The piston rod of a truck cab's oil damper slides in a 13 mm bush and a rubber lip seal, both fitted from its piston end. It pulls with 1,800 N and pushes with 500 N. At its lower end it carries a stack of valve parts with 8.2 mm bores, 25.9 mm high, held by an M8 nut 9.2 mm tall; the lowest 2.5 mm of the stack is a thick washer, and thin discs that must stay centred lie above it. The mounting eye's boss seats 100.5 mm above the stack. Its bore is 10.3 mm wide for 7 mm, then threaded M10 × 1.25 up to 19.5 mm. A foam stop covers the rod from 1 to 21 mm below the boss, and the seal never comes closer to the boss than 12 mm. Both ends are tightened with torque. Quantity: 30,000 a year.

The seal needs a hard, smooth surface, so I turn the rod from C45, induction harden, grind, hard chrome and polish it. It finishes at 12.92 mm, which leaves 0.08 mm of play in the bush.

The piston end tapers by 1 mm a side over 3 mm, so seal and bush slide on without damage. Below it, an 8 mm stud, 37 mm long, takes stack and nut with 1.9 mm to spare. Its thread ends 1.5 mm inside the thick washer, so the thin discs sit on plain shank.

The upper pin is 19 mm long and waisted to 8.2 mm below its M10 thread. The waist stretches as the boss is tightened, which keeps the joint tight on its shoulder.

Something must hold the rod while either end is tightened. Two flats, 11 mm apart, lie from 1.5 to 8 mm below the shoulder, under the foam stop, where the seal never runs.

CAD program (CadQuery, mm):

```python
"""Rod. Its origin is the piston's shoulder"""

import cadquery as cq

STROKE = 50
STRIKER_H = 4.5
CAP_AT = 262.5
DUST_WALL = 1
ROD_D, ROD_PLAY, ROD_CHAMFER, ROD_EDGE = 13, 0.08, 0.8, 0.1  # the play includes the chrome
ROD_LEAD = (1, 3)  # seal and guide go on over the piston end, by a lead-in to ISO 6194-1
FLATS, FLATS_L, FLATS_START = 11, 6.5, 1.5  # for a spanner; they lie inside the bump stop and never reach the seal
PIN_D = 10
PIN_L = 19
WAIST_D, WAIST_L, WAIST_RAMP, WAIST_RADIUS = 8.2, 7, 1.5, 0.8  # the pin stretches here, and so stays tight on the shoulder
STUD_D = 8
STUD_L = 37
BUMP_L = 20
BUFFER_L = 7
GUIDE_SPIGOT_L = 6
GUIDE_FLANGE_L = 9
SEAL_T = 3
BUMP_AT = CAP_AT - DUST_WALL - BUMP_L
STRIKER_AT = BUMP_AT - STROKE - STRIKER_H
SEAL_AT = STRIKER_AT - SEAL_T
CYLINDER_TOP_AT = SEAL_AT - GUIDE_FLANGE_L
GUIDE_AT = CYLINDER_TOP_AT - GUIDE_SPIGOT_L
SHOULDER_AT = GUIDE_AT - BUFFER_L
ROD_L = CAP_AT - SHOULDER_AT


r, stud, pin, waist, top, c = (ROD_D - ROD_PLAY) / 2, STUD_D / 2, PIN_D / 2, WAIST_D / 2, ROD_L + PIN_L, ROD_CHAMFER
rod = (
    cq.Workplane("XZ")
    .moveTo(0, -STUD_L)
    .lineTo(stud - c, -STUD_L)
    .lineTo(stud, c - STUD_L)
    .lineTo(stud, 0)
    .lineTo(r - ROD_LEAD[0], 0)
    .lineTo(r, ROD_LEAD[1])
    .lineTo(r, ROD_L - ROD_EDGE)
    .lineTo(r - ROD_EDGE, ROD_L)
    .lineTo(waist + WAIST_RADIUS, ROD_L)
    .tangentArcPoint((-WAIST_RADIUS, WAIST_RADIUS))
    .lineTo(waist, ROD_L + WAIST_L - WAIST_RAMP)
    .lineTo(pin, ROD_L + WAIST_L)
    .lineTo(pin, top - c)
    .lineTo(pin - c, top)
    .lineTo(0, top)
    .close()
    .revolve(360, (0, 0), (0, 1))
)
flats = (
    cq.Workplane("XY", origin=(0, 0, ROD_L - FLATS_START))
    .pushPoints([(0, (FLATS + ROD_D) / 2), (0, -(FLATS + ROD_D) / 2)])
    .rect(2 * ROD_D, ROD_D)
    .extrude(-FLATS_L)
)

result = rod.cut(flats)
```
